**Task:** the driven pulley of a honey extractor. It brings 2,380 rpm at a 14 mm ribbed motor pulley down to about 280 rpm at the spindle.

**Heights from the top of the bearing's inner ring, on which it stands**
- Spindle: 15 mm round with two flats 12 mm apart, ending at 13.5 mm. An end screw with an 18 mm washer clamps the pulley.
- Belt: six ribs, 9.6 mm wide, centred at 9 mm; shaft centres 104 mm. The motor's pulley is grooved and guides the belt.
- Two screw heads, 3.2 mm high, reach out to radius 24 mm beneath it.
- Housing wall at radius 74 mm, its screw bosses reaching in to 66 mm; a plate at 23 mm.

**Load:** 3.8 Nm when braking.

**Quantity:** 1,500 a year. The shop's moulds have two plates.

The ratio is about 8.5:1 at the belt's cords. These run outside the rims of both pulleys, so the rim is 123 mm across and not 8.5 × 14 = 119 mm. It needs no grooves: the belt wraps it for about 245°, and the small pulley already guides the ribs. A plain rim also comes out of a two-plate mould, where grooves would be undercuts. It is 14 mm wide for the 9.6 mm belt. The mould parts at its middle, and the draft to both sides makes a slight crown.

I choose PA6-GF30. The worst place is the flats: 3.8 Nm over 13.5 mm of hub would give a peak pressure of about 21 MPa, but the draft lets the flats touch only near the mould's parting at first. Over 4 mm of height there, the peak is about 70 MPa. Damp PA6-GF30 has a strength of about 100 MPa, so it still bears this.

The hub is 14 mm long, 0.5 mm more than the spindle, so the end washer clamps the pulley and not the shaft. A 2.5 mm web sits at the rim's middle, well above the screw heads. Six thin ribs on its upper side stiffen it without thick sections that would sink.

The part in CadQuery (millimetres):

```python
"""Large pulley. The belt's rib tips run on a plain, slightly crowned rim."""

from math import radians, tan
import cadquery as cq

WALL = 2.5
DRAFT = 1
PIN_DRAFT = 0.6
BEARING_BORE = 15
BEARING_D = 32
BEARING_W = 9
BEARING_ZS = (-4, 5)
HUB_Z, HUB_L, HUB_FLATS, PULLEY_D, PULLEY_W, BELT_Z = BEARING_ZS[1] + BEARING_W, 14, 12, 123, 14, 23


def narrowed(d, h, draft):
    """Half of the width d, narrowed by the draft over the height h."""
    return d / 2 - h * tan(radians(draft))


mid = BELT_Z - HUB_Z
bottom, top = mid - PULLEY_W / 2, mid + PULLEY_W / 2
web_bottom, web_top = mid - WALL / 2, mid + WALL / 2

# Rim, web and hub
rim_r = narrowed(PULLEY_D, PULLEY_W / 2, PIN_DRAFT)
pocket_d = PULLEY_D - 2 * WALL
pocket_r = narrowed(pocket_d, web_bottom - bottom, DRAFT)
hub_d = 20.4
hub_web_r = narrowed(hub_d, WALL / 2, PIN_DRAFT)
body = (
    cq.Workplane("XZ")
    .polyline([
        (0, 0),
        (narrowed(hub_d, mid, PIN_DRAFT), 0),
        (hub_web_r, web_bottom),
        (pocket_r, web_bottom),
        (pocket_d / 2, bottom),
        (rim_r, bottom),
        (PULLEY_D / 2, mid),
        (rim_r, top),
        (pocket_d / 2, top),
        (pocket_r, web_top),
        (hub_web_r, web_top),
        (narrowed(hub_d, HUB_L - mid, PIN_DRAFT), HUB_L),
        (0, HUB_L),
    ])
    .close()
    .revolve(360, (0, 0, 0), (0, 1, 0))
)

# Ribs
for angle in (0, 60, 120):
    rib = (
        cq.Workplane("XY", origin=(0, 0, mid))
        .transformed(rotate=(0, 0, angle))
        .rect(PULLEY_D - WALL, 1.8)
        .extrude(HUB_L - 0.5 - mid, taper=DRAFT)
    )
    body = body.union(rib)

# Bore with two flats, widening from the middle toward both ends
bore = (
    cq.Workplane("XZ")
    .polyline([
        (0, 0),
        (narrowed(BEARING_BORE, mid, -PIN_DRAFT), 0),
        (BEARING_BORE / 2, mid),
        (narrowed(BEARING_BORE, HUB_L - mid, -PIN_DRAFT), HUB_L),
        (0, HUB_L),
    ])
    .close()
    .revolve(360, (0, 0, 0), (0, 1, 0))
)
flat_bottom = narrowed(HUB_FLATS, mid, -PIN_DRAFT)
flat_top = narrowed(HUB_FLATS, HUB_L - mid, -PIN_DRAFT)
flats = (
    cq.Workplane("YZ")
    .polyline([
        (-flat_bottom, 0),
        (flat_bottom, 0),
        (HUB_FLATS / 2, mid),
        (flat_top, HUB_L),
        (-flat_top, HUB_L),
        (-HUB_FLATS / 2, mid),
    ])
    .close()
    .extrude(BEARING_D / 2, both=True)
)

result = body.cut(bore.intersect(flats))
```
